Five of these housings stack along a pump shaft, 25 mm apart, each enclosing an impeller and a diffuser; that makes 100,000 a year. Measure z from the housing's open end. The diffuser fills z 0 to 21. It reaches a radius of nearly 62 only with the tips of seven vanes, from z 6 up, and with one rib below them; elsewhere below z 6 it stays within 56, and opposite the rib within 58 all the way up. The stack lies in a casing of 155 mm bore.

The impeller's front disc ends at z 19.5, and its 40 mm neck passes on through the closed end. A loose steel ring, 49 mm across and 1.5 thick, floats on the neck and must seal against that end. The shaft may lie 1.1 mm off centre. Each housing must centre the next and stop it turning, and also hold the next diffuser by a 2.5 mm rib opposite.

In clean water, the closed end bears 1.16 bar from inside and the wall up to 4.6 bar from outside. End load reaches 8 kN.

I mould a plain cup in PP-GF30, open at one end so that a single core forms the inside. It is 130 mm across, which leaves 12.5 mm all round for water in the casing.

The wall is 3 mm. Outside pressure gives 0.46 × 65 / 3 = 10 MPa, and 8 kN on the end face about 7 MPa. The roof is 4 mm, because 1.16 bar pushes on it with some 1.2 kN.

Round the neck the roof is sunk by 1 mm. The loose ring then lies from z 20.5 to 22; on an unsunk roof it would touch the impeller's disc. The hole is 42.2 mm, the neck plus the shaft's 1.1 mm error on each side.

A 1.5 mm spigot on the roof fits the next cup with 0.2 mm a side. It has two notches: one takes a rib inside the next cup, the other the diffuser's.

The model, in FreeCAD:

```python
"""Stage body. Its roof bears one stage's pressure, and is sunk for the wear ring."""

import math
import FreeCAD as App
import Part
from FreeCAD import Vector

STAGE_L = 25
STAGE_R = 65
STAGE_WALL = 3
STAGE_ROOF = 4
SPIGOT = 1.5
NECK_R = 20
WEAR_R = 24.5
FLOAT = 1.1


def turned(*corners):
    """Revolves a half section of (r, z) corners."""
    points = [Vector(r, 0, z) for r, z in corners]
    face = Part.Face(Part.makePolygon(points + points[:1]))
    return face.revolve(Vector(0, 0, 0), Vector(0, 0, 1), 360)


def rectangle(length, width, x, z):
    """A rectangular wire, centred on (x, 0, z)."""
    u, v = length / 2, width / 2
    points = [Vector(x - u, -v, z), Vector(x + u, -v, z), Vector(x + u, v, z), Vector(x - u, v, z)]
    return Part.makePolygon(points + points[:1])


def spigot(z):
    """Centres the next stage; its notches key that stage (at +x) and its diffuser (at -x)."""
    r = STAGE_R - STAGE_WALL - 0.2
    ring = turned((r - 2, z), (r, z), (r, z + SPIGOT), (r - 2, z + SPIGOT))
    return ring.cut(Part.makeBox(2 * STAGE_R, 2.8, SPIGOT, Vector(-STAGE_R, -1.4, z)))


bore, seat, roof = STAGE_R - STAGE_WALL, STAGE_L - STAGE_WALL, STAGE_L - STAGE_ROOF
body = turned((bore, 0), (STAGE_R, 0), (STAGE_R - 0.3, STAGE_L), (NECK_R + FLOAT, STAGE_L), (NECK_R + FLOAT + 0.1, seat),
              (WEAR_R + 2, seat), (WEAR_R + 6, roof), (bore - 0.3, roof))
corner = [e for e in body.Edges
          if isinstance(e.Curve, Part.Circle) and abs(e.Curve.Radius - (bore - 0.3)) < 1e-4]
body = body.makeFillet(0.5, corner)

# The key narrows by 0.6 degrees a side towards the open end
narrowing = 2 * (roof + 1) * math.tan(math.radians(0.6))
key = Part.makeLoft([rectangle(3.9 - narrowing, 2.95 - narrowing, bore - 0.25, 0),
                     rectangle(3.9, 2.95, bore - 0.25, roof + 1)], True, True)

result = body.fuse(key).fuse(spigot(STAGE_L)).removeSplitter()
Part.show(result)
```
